The upper body of a waiter robot stands on a welded mast of four 20 mm square steel tubes. Design the base that joins one left or right pair of tubes to the frame; two per robot make 400 a year. Take the middle of the base as datum, with x outward. The tubes are centred at x = -10 mm, 80 mm ahead and 80 mm behind. They will be welded on. The frame offers two M8 threads at x = +10 mm, 130 mm ahead and behind, under a flat deck. A guest pressing on a front corner of the tray can put up to 90 N·m into one base, tipping it forward. The mast must come off for repair.

The 90 N·m lifts one screw with 90/0.26 = 346 N. That screw is 50 mm beyond its tube's centre, so the base bends with at most 17.3 N·m there.

A flat plate of S235, 50 mm wide and 5 mm thick, has a section modulus of 208 mm³ and sees 83 MPa. S235 also welds readily to the tubes. I laser-cut it with both 9 mm holes, and it is powder-coated after welding.

The width follows from its neighbours: 5 mm beyond the tubes' inward faces for a weld, and 15 mm beyond the screws' centres. The length of 290 mm leaves the same 15 mm at the ends. Between a 13 mm screw head and the nearest tube face, 33 mm stay free for the weld and a key. The corners are rounded to 8 mm.

The part in build123d (millimetres):

```python
"""Mast foot."""

from build123d import *

clear = {3: 3.4, 4: 4.5, 5: 5.5, 6: 6.6, 8: 9}  # clearance holes
pillar_pitch = (240, 260)
foot_t, foot_x, foot_size = 5, 110, (50, 290)
CUT = Mode.SUBTRACT


def holes(d, spots):
    """Round holes in the sketch in hand."""
    with Locations(*spots):
        Circle(d / 2, mode=CUT)


with BuildPart() as foot:
    with BuildSketch():
        RectangleRounded(*foot_size, 8)
        holes(clear[8], [(pillar_pitch[0] / 2 - foot_x, s * pillar_pitch[1] / 2) for s in (-1, 1)])
    extrude(amount=foot_t)

result = foot.part
```
